The first length of a pool cleaner's hose tends to float and lift the head. A small zinc weight holds it down, and this part fixes that weight to the hose.

Sizes are from the hose's axis.
- The hose is 43 mm over its ribs, which wind round it in a spiral of 5 mm pitch with grooves about 0.6 mm deep.
- The zinc piece weighs 48 g and is 24.6 mm long. It curves round 130 degrees of the hose, from a radius of 22.7 mm to 29.8 mm at its thickest.
- It must not touch liner or hose, nor come loose.
- The owner puts the weight on from the side and takes it off by hand.
- It stays where it was put while the hose jerks several times a second.
- The water is chlorinated. Yearly number: 50,000.

A clip in PP bends open many times without cracking, and it can be moulded right round the zinc, which then can't come loose. The casing is about 1.2 mm thick over the zinc and 27 mm long.

Two jaws about 2.5 mm thick carry on round the hose and leave a mouth of 110 degrees. That is 35 mm wide on a 43 mm hose, so it snaps on from the side and doesn't fall off. A bead along each jaw's tip presses 0.4 mm into the hose and takes up play. A ridge 0.5 mm high in the back sits between two ribs and stops the clip from creeping along. It runs straight round half the hose while the groove winds 2.5 mm along, so its ends bite about 0.2 mm into a rib, which the soft hose takes. A clip that turned would still screw along by 5 mm a turn; only the grip of the beads prevents that.

Pins have to hold the zinc in the mould, and they leave three 1.8 mm holes in each end. Water reaches the zinc there. I accept some dulling of the metal for a simple mould. Pins that only butted against the zinc's flat ends would let the melt push it sideways through the 1.2 mm, until it lay bare toward the hose or the liner. So each pin goes 1 mm into the zinc, which can then shift by only 0.05 mm. For this I ask the zinc's designer for a hollow 1.9 mm wide and 1 mm deep under each pin: three in each end, 24.8 mm from the hose's axis, one in the middle of the back and one 35 degrees to either side. All six take about 0.1 g from its 48 g. The outside is crowned, so that its middle meets the liner before an edge does.

CAD program (CadQuery, mm):

```python
"""Hose weight."""

import math
import cadquery as cq

draft, light_draft = 1, 0.6
hose_r = 21.5
rib_flank = 13
hose_weight_length, jaw_rs = 27, (23.5, 24)  # radius at the ends and in the middle
back_rs, back_shift = (23, 24.5), 6.5  # the same of its back, about an axis that lies so far off the hose's
ridge_h = 0.5  # sits between two ribs of the hose, so that the weight stays where it is put
hose_weight_mouth, core_mouth = 110, 230  # degrees; the mouth is 35 wide, on a hose of 43
jaw_bead_r, jaw_preload = 1.2, 0.4  # a bead along each jaw's tip presses on the hose
casing_t, core_gate = 1.2, (3, 1)
core_pin_d, core_pin_r, core_pin_angles = 1.8, 24.8, (145, 180, 215)
core_pin_in = 1  # the pins go so far into hollows in the core's ends; no melt gets there, so the core is drawn without them
back_x = -back_shift - back_rs[1]


def lean_in(depth, angle=draft):
    return depth * math.tan(math.radians(angle))


def hose_weight_solid(rings, less, open_angle):
    """A C round the hose, of crowned rings (radii, shift toward -x), drawn in all round by so much, and open by that angle toward +x."""
    half, bore = hose_weight_length / 2 - less, hose_r - 0.04 + less
    x, y = 40 * math.cos(math.radians(open_angle / 2)), 40 * math.sin(math.radians(open_angle / 2))
    solid = cq.Workplane("XY")
    for (end_r, mid_r), shift in rings:
        end_r -= 0.6 * less
        ring = (
            cq.Workplane("XZ", origin=(-shift, 0, 0))
            .moveTo(0, -half)
            .lineTo(end_r, -half)
            .threePointArc((mid_r - less, 0), (end_r, half))
            .lineTo(0, half)
            .close()
            .revolve(360, (0, 0, 0), (0, 1, 0))
        )
        solid = solid.union(ring)
    inside = (
        cq.Workplane("XZ")
        .polyline([(0, half), (bore + lean_in(half), half), (bore, 0), (bore + lean_in(half), -half), (0, -half)])
        .close()
        .revolve(360, (0, 0, 0), (0, 1, 0))
    )
    opening = [(0, 0), (x, -y), (40, -y), (40, y), (x, y)]
    sections = [
        cq.Wire.makePolygon([cq.Vector(px + shift, py, z) for px, py in opening], close=True)
        for z, shift in ((-half, -0.4), (0, 0), (half, -0.4))
    ]
    return solid.cut(inside).cut(cq.Workplane(obj=cq.Solid.makeLoft(sections, True)))


def make_hose_weight_core():
    return hose_weight_solid([(back_rs, back_shift)], casing_t, core_mouth)


def core_as_cast():
    """The core with the stub of its gate."""
    stub = cq.Workplane("XY").box(0.4, core_gate[0] + 0.4, core_gate[1] + 0.4)
    return make_hose_weight_core().union(stub.translate((back_x + casing_t, 0, 0)))


# they hold the core in the mould, and leave their holes in both ends
pins = (
    cq.Workplane("XY", origin=(0, 0, hose_weight_length / 2 - casing_t - core_pin_in))
    .pushPoints([
        (core_pin_r * math.cos(math.radians(angle)), core_pin_r * math.sin(math.radians(angle)))
        for angle in core_pin_angles
    ])
    .circle(core_pin_d / 2)
    .extrude(casing_t + core_pin_in)
    .mirror("XY", union=True)
)

bore, ridge_w = hose_r, (ridge_h + 0.2) / lean_in(1, rib_flank + 3)
ridge = (
    cq.Workplane("YZ")
    .polyline([(bore - ridge_h, 0), (bore + 0.2, -ridge_w), (bore + 0.2, ridge_w)])
    .close()
    .revolve(180, (0, 0, 0), (0, 1, 0))
)

half = hose_weight_length / 2
bead_end_r = jaw_bead_r - lean_in(half, light_draft)
bead = (
    cq.Workplane("XZ")
    .polyline([(0, -half), (bead_end_r, -half), (jaw_bead_r, 0), (bead_end_r, half), (0, half)])
    .close()
    .revolve(360, (0, 0, 0), (0, 1, 0))
    .translate((hose_r - jaw_preload + jaw_bead_r, 0, 0))
)

weight = hose_weight_solid([(back_rs, back_shift), (jaw_rs, 0)], 0, hose_weight_mouth).union(ridge)
for side in (1, -1):
    weight = weight.union(bead.rotate((0, 0, 0), (0, 0, 1), side * (hose_weight_mouth / 2 + 5)))
weight = weight.cut(core_as_cast()).cut(pins)

result = weight
```
